- Insulates a welding nozzle's outer copper shell from the live parts that carry it: 113 V peak, tested at 500 V.
- All lengths start at the shell's rear face. The shell's bore is 24.5 mm, 33 mm deep, ending in a step to 23 mm.
- A live brass insert, knurled, 21.79 mm across, lies from 1.5 to 20 mm. It needs a stop in front.
- Ahead of the insert a live brass head, 15 mm across, runs on through the bore with gas round it.
- The shell is later rolled in at 8 mm, over 1.2 mm of length, to lock all three pieces.
- Temperature: estimated close to 260 °C.
- Hand force on and off, and 100 N sideways at the nozzle's mouth.
- Yearly need: 1,500.

Few plastics insulate at 260 °C and can also be crimped without cracking. PTFE does both, though here it works at its limit, which a heat run has to confirm. It is turned from tube and parted off.

The outside, 24.58 mm, is 0.08 mm larger than the shell's bore, and the 21.7 mm bore is a little smaller than the insert, so the sleeve is held on both faces before the crimp.

At 20 mm the bore steps down to 20.5 mm. The 0.6 mm shoulder stops the insert, and the wall ahead of it grows from 1.4 to 2 mm. The lining fills the shell's whole 33 mm, which puts 13 mm of PTFE surface between the insert's front and bare copper. At the rear the insert stays 1.5 mm back from the edge.

The groove outside and the bead inside, at 8 mm, are not cut. The shell's crimp forms them, and PTFE flows into the insert's groove.

The model, in build123d:

```python
"""Nozzle lining. As it is once the shell is crimped on it."""

from build123d import *

class Round(float):
    """A corner's radius in a profile, where a plain number is a chamfer."""


LINING_L = 33
INSERT_Z = 1.5
INSERT_L = 18.5
NOZZLE_CRIMP = (8, 1.2, 26.3)
LINING_GROOVE, LINING_BEAD = (*NOZZLE_CRIMP[:2], 23.75), 21  # the crimp is rolled through the lining into the insert's groove, and locks all three
LINING_OUTSIDE = [(24.58, 0), (24.58, LINING_L, 0.4)]
LINING_BORE = [(21.7, 0, 0.3), (21.7, INSERT_Z + INSERT_L), (20.5, INSERT_Z + INSERT_L), (20.5, LINING_L)]


def half_section(outside, bore=None):
    """The sketch that a round piece is revolved from; without a bore it is solid."""
    corners = outside + (bore or [(0, outside[0][1]), (0, outside[-1][1])])[::-1]
    with BuildSketch() as half:
        Polygon(*[(d / 2, z) for d, z, *_ in corners], align=None)
        for d, z, edge in [corner for corner in corners if len(corner) == 3]:
            (fillet if isinstance(edge, Round) else chamfer)(half.vertices().sort_by_distance((d / 2, z, 0))[0], edge)
    return Plane.XZ * half.sketch


def cut_grooves(*grooves, inside=False):
    for z, width, root in grooves:
        low, high = (0, root) if inside else (root, root + 12)
        revolve(half_section([(high, z), (high, z + width)], [(low, z), (low, z + width)]), Axis.Z, mode=Mode.SUBTRACT)


def add_bead(z, width, outer, inner):
    revolve(half_section([(outer, z), (outer, z + width)], [(inner, z), (inner, z + width)]), Axis.Z)


with BuildPart() as lining:
    revolve(half_section(LINING_OUTSIDE, LINING_BORE), Axis.Z)
    add_bead(*LINING_GROOVE, LINING_BEAD)
    cut_grooves(LINING_GROOVE)

result = lining.part
```
